Where a drone's arm leaves the body, the plastic hood has an arch that lifts off over it. This part closes the gap against rain and dust. Measured from the arm's axis:

- The arm root passes through as a fixed round neck, 38 mm across.
- Behind the seal stands the root's flat flange, 39 mm wide and 40 mm high, to which it can be fixed.
- The hood's arch has a radius of 21.5 mm above the axis and straight sides 43 mm apart below. Its wall is 1.5 mm thick and lies 1.4 to 2.9 mm in front of the flange at the height of the axis. It leans outward by 1.5° toward the bottom, so 23 mm below the axis it lies 2.0 to 3.5 mm in front.
- The lower body plate ends just behind the seal; its underside is 23 mm below the axis.
- The hood is removed for service and must drop back without help.
- It is slipped over the neck's free end before the arm is fitted.

Four per aircraft, 480 a year.

The hood comes down over a fixed neck, so the seal has to stay on the neck and give way to the hood. Soft closed-cell foam does that with little force.

The outside is a 22.7 mm radius with straight sides below, 1.2 mm larger than the arch on each side. The hood squeezes it by that much. The hole is 37.5 mm, so it grips the 38 mm neck. The foam is about 4 mm wide when free, and hood and neck squeeze it to 2.5 mm, by 37 %.

A thickness of 3 mm, glued to the flange, reaches just past the hood's wall at the height of the axis. At the bottom it ends 0.5 mm short of the wall's outer face, but still bears on 1 mm of the wall's edge, which closes the gap. The bottom edge is straight and level with the plate's underside, which also covers the plate's edge.

The shape is flat, so I laser-cut it from self-adhesive sheet. A moulded rubber seal would need a tool for no better fit. The ring needs no split, because it goes on before the arm.

The model, in CadQuery:

```python
"""Arch gasket."""

import cadquery as cq

ARM_Z = 407
PLATE_GAP = 40
LOWER_T = 3
LOWER_TOP = ARM_Z - PLATE_GAP / 2
LOWER_Z = LOWER_TOP - LOWER_T
ARCH_R = 21.5
ARCH_SQUEEZE, ARCH_GRIP, ARCH_GASKET_T = 1.2, 0.5, 3  # foam that closes each arch
COLLAR_D = 38

radius = ARCH_R + ARCH_SQUEEZE
drop = ARM_Z - LOWER_Z

result = (
    cq.Workplane("XY")
    .moveTo(-radius, -drop)
    .lineTo(radius, -drop)
    .lineTo(radius, 0)
    .threePointArc((0, radius), (-radius, 0))
    .close()
    .extrude(ARCH_GASKET_T)
    .faces(">Z")
    .workplane(origin=(0, 0, 0))
    .hole(COLLAR_D - ARCH_GRIP)
)
```
